We need a terminal that takes earth-fault current from a contact inside a gas-filled epoxy tank to an earth bar outside it. It carries 25 kA for 2 s and no load current.

Datum is the middle of the contact's seat, which is level and faces up. The contact has a 24 mm round foot, an M8 screw entering 16 mm, and two 4 mm dowels at 8.5 mm either side along the tank, which enter 6 mm and slip in. The earth bar, 30 x 10 mm, lies against an upright face 26 mm outward and 33 mm below the datum, held by an M8 bolt entering up to 13 mm.

On the rearmost pole a 4 x 1 mm copper strip is soldered in from the side, along the tank, 6 mm outward and 37 mm below the datum. The tank's resin is cast round everything but the last 1 mm at each face, and must seal against 1.2 bar. Each switch has three; plan for 1,800 a year.

The two faces stand at right angles, so the part is an elbow: a 24 mm copper round, forged to a 15 mm centreline radius, then faced and tapped at both ends. The bend also keys it, since an elbow cast in resin can neither turn nor pull out.

The least section is at the seat, through the thread and the dowel holes: 452 − 50 − 26 = 376 mm². At 25 kA that is 66 A/mm², or a rise of 66² × 2 × 0.0175 / 3.45 = 44 K in 2 s.

The seat is tapped M8 x 18 mm and the bar's face M8 x 16 mm. The dowel holes are 4.1 mm, for a slip fit. The strip's hole is 4.2 mm, just over the strip's 4.12 mm diagonal. Its floor stops 4 mm from the middle plane, clear of the bar bolt's core hole.

The bare ends are silvered. The rest is blasted and primed, so that the resin bonds gas-tight.

CAD program (build123d, mm):

```python
"""Earth terminal."""

from functools import cache
from math import dist, radians, tan
from build123d import *

EARTH_D, EARTH_BEND_R = 24, 15  # the earth terminal is an elbow
EARTH_SCREW_Y, EARTH_OUT_Y, EARTH_H = 118, 144, -20  # measured from the axis of the switch's shaft: its upright leg; its outer face; the height of that face's middle
EARTH_THREAD = (8, 16)
REAR_BOND_Y = 124
REAR_BOND_H = -24
BOND_HOLE_D = 4.2
BOND_HOLE_X = 4
EARTH_SEAT_H = 13
CONTACT_TAP = 18
KEY_PIN_X = 8.5
KEY_PIN_SLIP_D, KEY_PIN_DEPTH = 4.1, 8
PITCH = {4: 0.7, 6: 1, 8: 1.25, 10: 1.5}
TAP_DRILL = {4: 3.3, 6: 5, 8: 6.8, 10: 8.5}
DRILL_POINT = 118  # degrees
TAP_RUNOUT = 3  # pitches drilled beyond a blind thread
MOUTH = 0.3  # chamfer of a hole


def outline(points, plane=Plane.XY):
    """A closed sketch through (u, v) or (u, v, corner radius)."""
    with BuildSketch(plane) as sketch:
        with BuildLine():
            Polyline(*[p[:2] for p in points], close=True)
        make_face()
        for radius in sorted({p[2] for p in points if len(p) == 3}):
            corners = [p[:2] for p in points if p[2:] == (radius,)]
            fillet([v for v in sketch.vertices() if any(dist((v.X, v.Y), p) < 0.01 for p in corners)], radius)
    return sketch.sketch


def half_section(*points):
    """The section of a round piece, as (radius, z), to revolve about Z."""
    return outline(points, Plane.XZ)


def both(places):
    return [side * place for place in places for side in (-1, 1)]


def drill_tip(d):
    return d / 2 / tan(radians(DRILL_POINT / 2))


@cache
def drilled(d, depth):
    """A blind hole from z = 0 downward, with the drill's point below it."""
    with BuildPart() as part:
        revolve(half_section((0, 0), (d / 2, 0), (d / 2, -depth), (0, -depth - drill_tip(d))), Axis.Z)
    return part.part


@cache
def tapped(size, depth):
    """A blind tapped hole from z = 0 downward, with its chamfer and core hole."""
    with BuildPart() as part:
        revolve(half_section((0, 0), (size / 2 + MOUTH, 0), (size / 2, -MOUTH), (size / 2, -depth), (0, -depth)), Axis.Z)
        add(drilled(TAP_DRILL[size], depth + TAP_RUNOUT * PITCH[size]))
    return part.part


def rearward(x, y=0, h=0):
    """The piece's z points to +x, its y up."""
    return Plane((x, y, h), x_dir=(0, 1, 0), z_dir=(1, 0, 0)).location


def sideways(x, y, h):
    """The piece's z points to +y, its y up."""
    return Plane((x, y, h), x_dir=(-1, 0, 0), z_dir=(0, 1, 0)).location


@cache
def make_earth_terminal(solid=False):
    """The earth contact's seat is z = 0. The bend keys it in the resin."""
    reach, drop = EARTH_OUT_Y - EARTH_SCREW_Y, EARTH_H - EARTH_SEAT_H
    with BuildPart() as part:
        with BuildLine(Plane.YZ):
            FilletPolyline((0, 0), (0, drop), (reach, drop), radius=EARTH_BEND_R)
        with BuildSketch():
            Circle(EARTH_D / 2)
        sweep()
        if not solid:
            with Locations(sideways(0, reach, drop)):  # earth bar face, ISO M8
                add(tapped(*EARTH_THREAD), mode=Mode.SUBTRACT)
            add(tapped(8, CONTACT_TAP), mode=Mode.SUBTRACT)
            with Locations(*[(x, 0, 0) for x in both([KEY_PIN_X])]):
                add(drilled(KEY_PIN_SLIP_D, KEY_PIN_DEPTH), mode=Mode.SUBTRACT)
            with Locations(rearward(EARTH_D / 2, REAR_BOND_Y - EARTH_SCREW_Y, REAR_BOND_H - EARTH_SEAT_H)):  # on the rearmost pole it takes the copper strip
                Hole(BOND_HOLE_D / 2, EARTH_D / 2 - BOND_HOLE_X)
    return part.part


result = make_earth_terminal()
```
